A forked robot arm is driven on one side of a servo and only guided on the other. Design the free disc that guides it.

It turns on a fixed pivot of glass-filled nylon, 3.4 mm in diameter, which stands 1.8 mm out of the servo's flat rear face. A screw head 4.4 mm wide sits on the pivot's end and keeps the disc on. The arm lies against the disc's outer face, and is held by four 1 mm thread-forming screws on a 6 mm circle. The servo is 12 mm wide, and the disc should stay inside that.

The arm carries up to 0.8 kg, and swings 300 degrees at 750 degrees a second. The fork's two sides won't line up perfectly. It works indoors, without upkeep. Make it for 200,000 a year.

Even if the disc takes the whole 0.8 kg, its bore sees only 7.8 N / (3.4 x 1.6 mm) = 1.4 MPa. A ball bearing would be wasted here, so acetal runs dry on the pivot. The glass in the nylon may wear the bore, which is to be tested.

The disc is 1.6 mm thick on a 1.8 mm pivot, so it keeps 0.2 mm of end play under the screw's head. The bore is 3.6 mm, and this 0.2 mm of play lets the fork's two sides be slightly out of line without binding. The head still overlaps the bore by 0.4 mm all round.

Four 0.8 mm holes suit the arm's screws. An outside diameter of 8 mm leaves 0.6 mm of plastic beyond them, and 0.8 mm remains toward the bore. The holes go right through, so the mould's pins are simple, but the screws mustn't reach the servo behind.

The gate sits between two holes, in a dimple on the hidden face. Its pip ends level with that face, which can touch the servo, so it mustn't break off any higher, or it would rub.

CAD program (FreeCAD, mm):

```python
"""Idler. The free disc that carries the far arm of a U-bracket."""

import math
import FreeCAD as App
import Part
from FreeCAD import Vector

DRAFT = 0.5
LEAD_IN = 0.15
GATE_MARK_DEEP = 0.2
GATE_PIP = 0.7
GEAR_GATE_MARK = 1.3
HORN_EDGE = 0.25
IDLER_D, IDLER_THICK, IDLER_PLAY = 8, 1.6, 0.2
IDLER_HOLES, IDLER_CIRCLE, IDLER_HOLE = 4, 6, 0.8
IDLER_GATE_ANGLE = math.pi / IDLER_HOLES  # between two holes
PIVOT_D = 3.4
REARWARD = Vector(0, 0, 1)
FORWARD = Vector(0, 0, -1)


def lean(length, angle=DRAFT):
    return length * math.tan(math.radians(angle))


def polar(r, angle, z=0):
    return Vector(r * math.cos(angle), r * math.sin(angle), z)


def bore(direction, points, d, deep):
    """Cutters for holes with a 45 degree lead-in, sunk along the direction."""
    cutters = []
    for point in points:
        hole = Part.makeCylinder(d / 2, deep, point, direction)
        mouth = Part.makeCone(d / 2 + LEAD_IN, d / 2, LEAD_IN, point, direction)
        cutters.append(hole.fuse(mouth))
    return cutters


def gate_mark(at, d, pip=GATE_PIP):
    """Cutter for the dimple that keeps a pin gate's pip level with the face."""
    dimple = Part.makeCone(d / 2, d / 2 - GATE_MARK_DEEP, GATE_MARK_DEEP, at)
    return dimple.cut(Part.makeCylinder(pip / 2, GATE_MARK_DEEP, at))


idler = Part.makeCone(IDLER_D / 2, IDLER_D / 2 - lean(IDLER_THICK), IDLER_THICK)
top_edge = [e for e in idler.Edges if e.BoundBox.ZMin > IDLER_THICK - 0.01]
idler = idler.makeFillet(HORN_EDGE, top_edge)

holes = [
    polar(IDLER_CIRCLE / 2, 2 * math.pi * k / IDLER_HOLES, IDLER_THICK)
    for k in range(IDLER_HOLES)
]
cutters = bore(REARWARD, [Vector(0, 0, 0)], PIVOT_D + IDLER_PLAY, IDLER_THICK)
cutters += bore(FORWARD, holes, IDLER_HOLE, IDLER_THICK)
cutters.append(gate_mark(polar(IDLER_CIRCLE / 2, IDLER_GATE_ANGLE), GEAR_GATE_MARK))
for cutter in cutters:
    idler = idler.cut(cutter)

result = idler.removeSplitter()
Part.show(result)
```
